Inside a tractor's sealed 350 V battery case, four modules stand side by side and are wired in series. Each neighbouring pair needs a link.

- The poles to be joined are 68 mm apart, with level tops of 18 mm diameter and M8 threads.
- Current: 200 A at the peak.
- There is 25 mm of height between pole tops and lid, screw heads included.
- Contact must stay good for years in vibration, without any attention.
- The modules are bolted to one floor, so the poles hardly move against each other.
- Needed: 450 a year.

Copper, 30 × 3 mm, gives 90 mm² and 2.2 A/mm² at 200 A. Across a screw hole 63 mm² is left, still only 3.2 A/mm². The link turns about half a watt into heat, so it needs no cooling of its own.

Since the pole tops are level and fixed to one floor, a flat bar will do, without a bend or a flexible braid. It has round ends and two 9 mm holes 68 mm apart, which makes it 98 mm long. The holes' play over M8 takes up the modules' placing. At 30 mm wide it covers the whole 18 mm pole.

I have it laser-cut from sheet, which leaves no tool to pay for, and tinned so that the contact faces don't oxidise. A shrink sleeve, 45 mm long, insulates it between the poles and leaves its ends bare for contact.

Under plain screw heads the contact won't stay good for years. Such a head bears on only 43 mm² round its hole, where the copper slowly settles and the screw loses its pull; thread locker doesn't prevent that. So each screw gets a conical spring washer to DIN 6796, 18 mm wide and 2 mm thick, which spreads the pull over 190 mm² and follows the copper as it settles. An M8 × 16 screw then still reaches 11 mm into the pole. Bar, washer and screw head together stand under 11 mm high. The model below shows the bar alone, without its sleeve and the washers.

The part in FreeCAD (millimetres):

```python
"""Busbar. 90 mm2 of copper, 2.2 A/mm2 at the peak; its sleeve and the screws' spring washers aren't drawn"""

import FreeCAD as App
import Part
from FreeCAD import Vector

SIDES = (1, -1)  # left, right
MODULE = (150, 500, 220)
CLEAR = {3: 3.4, 4: 4.5, 4.8: 5.5, 5: 5.5, 6: 6.6, 8: 9, 10: 11, 12: 13.5, 16: 17.5, 20: 22}
MODULE_PITCH = MODULE[0] + 8
POLE = (45, MODULE[1] / 2 - 25)
BUSBAR = (30, 3)
BUSBAR_HOLES = [(s * (MODULE_PITCH / 2 - POLE[0]), 0) for s in SIDES]

x = BUSBAR_HOLES[0][0]
r = BUSBAR[0] / 2
outline = Part.Wire([
    Part.LineSegment(Vector(-x, -r, 0), Vector(x, -r, 0)).toShape(),
    Part.Arc(Vector(x, -r, 0), Vector(x + r, 0, 0), Vector(x, r, 0)).toShape(),
    Part.LineSegment(Vector(x, r, 0), Vector(-x, r, 0)).toShape(),
    Part.Arc(Vector(-x, r, 0), Vector(-x - r, 0, 0), Vector(-x, -r, 0)).toShape(),
])
link = Part.Face(outline).extrude(Vector(0, 0, BUSBAR[1]))
for hx, hy in BUSBAR_HOLES:
    link = link.cut(Part.makeCylinder(CLEAR[8] / 2, BUSBAR[1] + 2, Vector(hx, hy, -1)))

result = link
Part.show(result)
```
